- A glossy black panel that closes the upper part of an opening in a serving robot's white body, from the chest over the top to behind the neck.
- Datum: floor between the drive wheels; y rearward, z up.
- The opening is 204 mm wide. It runs from z = 639 in front to y = 126 on top, in a nylon wall 4 mm thick. This panel closes it from z = 923 upward.
- The skin's side profile passes (y, z) = (−152, 950), (−120, 1,066), (−45, 1,098) and (112, 1,125).
- Another panel continues the band below z = 923.
- A 32 mm steel neck post rises at y = 37. A 90 mm collar foot stands on the panel round it.
- The nylon may swell by 0.8 %. The panel is wiped daily and carries only the light collar.
- 120 a year.

A thin curved panel with one good face is a vacuum forming job. Black acrylic brings its own gloss and needs no paint. The wall is 2 mm.

The panel lies behind the opening and laps its sides by 12 mm, so the body's cut edge frames it and no trimmed acrylic shows there. Its face is 2 mm behind the inside of the nylon wall. That space takes an elastic bead, which yields while the opening grows by 204 × 0.008 = 1.6 mm.

The shape is nearly upright at the chest and nearly level on top. Pulled off its tool straight up, the chest would have only about 7 degrees of draft. Pulled 28 degrees forward, it has about 35. The lower edge is trimmed along that same direction, with 0.3 mm left for the seam.

The neck hole is 44 mm. It gives the post 6 mm all round and disappears under the collar.

CAD program (CadQuery, mm):

```python
"""Chest panel."""

import math
import cadquery as cq
from cadquery import Edge, Solid, Vector, Wire

SHELL = 4
PANEL = 2
BEAD = 2
LAP = 12
TORSO_BACK, TORSO_HALF, TORSO_FLARE, TORSO_CROWN = 160, 162, 1.8, 5
TORSO_EDGE, RIM_EDGE = (68, 62, 50), 46  # how far the round flanks reach in x, y and z, and in y at the fuller corners of the rim
TORSO_SIDE = [(-179, 400), (-177, 522), (-172, 640), (-167, 760), (-161, 880), (-152, 950), (-143, 1005), (-135, 1042), (-120, 1066), (-90, 1083),
              (-45, 1098), (10, 1110), (70, 1119), (112, 1125), (132, 1131), (147, 1134), (157, 1128), (TORSO_BACK, 1114)]  # y, z from the belly over the top, to the raised rim behind the neck
BAND_HALF = 102
BAND_Z = 639
BAND_REAR = 126
BAND_SEAM = 923
CHEST_PULL = 28  # the band's panels leave their tools this far forward of upright
NECK_Y = 37
NECK_HOLE = 44
SHOULDER = Vector(217, 5, 1021)


def sind(a):
    return math.sin(math.radians(a))


def cosd(a):
    return math.cos(math.radians(a))


def tand(a):
    return math.tan(math.radians(a))


def torso_profile():
    points = [Vector(0, y, z) for y, z in TORSO_SIDE]
    front = Edge.makeSpline(points, tangents=[points[1] - points[0], Vector(0, 0, -1)])
    return Wire.assembleEdges([front, Edge.makeLine(points[-1], Vector(0, TORSO_BACK, TORSO_SIDE[0][1]))])


profile = torso_profile()


def torso_point(along, across, wall=0):
    """A point of the torso, along its side profile (0 to 1) and across it (to 1 the front, to 2 the round flank), a wall under the skin."""
    def skin(s, t):
        p, flank = profile.positionAt(min(max(s, 0), 1)), 90 * max(abs(t) - 1, 0)
        flat, inset, low = 1 - TORSO_EDGE[0] / TORSO_HALF, 1 - cosd(flank), TORSO_SIDE[0][1]
        share = flat * min(abs(t), 1) + (1 - flat) * sind(flank)
        height = (p.z - low) / (TORSO_SIDE[-1][1] - low)
        reach = TORSO_EDGE[1] + (RIM_EDGE - TORSO_EDGE[1]) * height ** 8 * max(p.y / TORSO_BACK, 0) ** 2
        y = p.y * (1 - inset * reach / TORSO_BACK) + TORSO_CROWN * share ** 2 * (TORSO_BACK - p.y) / (2 * TORSO_BACK)
        z = p.z - inset * TORSO_EDGE[2] * height
        return Vector(math.copysign(share, t) * (TORSO_HALF + (SHOULDER.z - z) * tand(TORSO_FLARE)), y, z)
    if abs(across) == 2:
        normal = Vector(math.copysign(cosd(TORSO_FLARE), across), 0, sind(TORSO_FLARE))
    else:
        normal = (skin(along, across + 0.001) - skin(along, across - 0.001)).cross(skin(along + 0.0001, across) - skin(along - 0.0001, across)).normalized()
    return skin(along, across) - normal * wall


def torso(wall=0):
    """The torso, lofted from flank to flank, or what lies a wall inside it."""
    along = [v / 1000 for v in (0, 60, 120, 180, 240, 290, 330, 355, 370, 380, 390, 400, 415, 435, 460, 485, 510, 530, 542, 550, 557, 564, 571, 578, 585, 593, 605, 625, 660, 720, 800, 900, 1000)]
    half = [0.25, 0.5, 0.7, 0.82, 0.91, 0.97, 1.03, 1.1, 1.2, 1.32, 1.45, 1.6, 1.75, 1.88, 2]
    sections = []
    for across in [-t for t in half[::-1]] + [0] + half:
        points = [torso_point(s, across, wall) for s in along]
        sections.append(Wire.assembleEdges([Edge.makeSpline(points, parameters=along), Edge.makeLine(points[-1], points[0])]))
    return Solid.makeLoft(sections)


def band_layer(outer, inner):
    """The black band lies behind the torso's white edges: what is there between two depths under the skin."""
    low = BAND_Z - 50
    band = cq.Workplane("XY", origin=(0, 0, low)).rect(2 * (BAND_HALF + LAP), 400).extrude(1200 - low)
    rear = cq.Workplane("XY").box(400, 200 - BAND_REAR, 1108, centered=(True, False, False)).translate((0, BAND_REAR, 0))
    return (
        cq.Workplane(obj=torso(outer))
        .intersect(band)
        .cut(torso(inner))
        .cut(band_cut(BAND_REAR + 8, 1124).rect(2000, 2000).extrude(1000))
        .cut(rear)
    )


def band_cut(y, z):
    """The band's two panels are trimmed along the way they leave their tools: the normal points up the band."""
    return cq.Workplane(cq.Plane(origin=(0, y, z), xDir=(1, 0, 0), normal=(0, cosd(CHEST_PULL), sind(CHEST_PULL))))


below_seam = band_cut(-150, BAND_SEAM).workplane(offset=0.3).rect(2000, 2000).extrude(-1000)
neck = cq.Workplane("XY", origin=(0, NECK_Y, SHOULDER.z)).circle(NECK_HOLE / 2).extrude(200)

result = band_layer(SHELL + BEAD, SHELL + BEAD + PANEL).cut(below_seam).cut(neck)
```
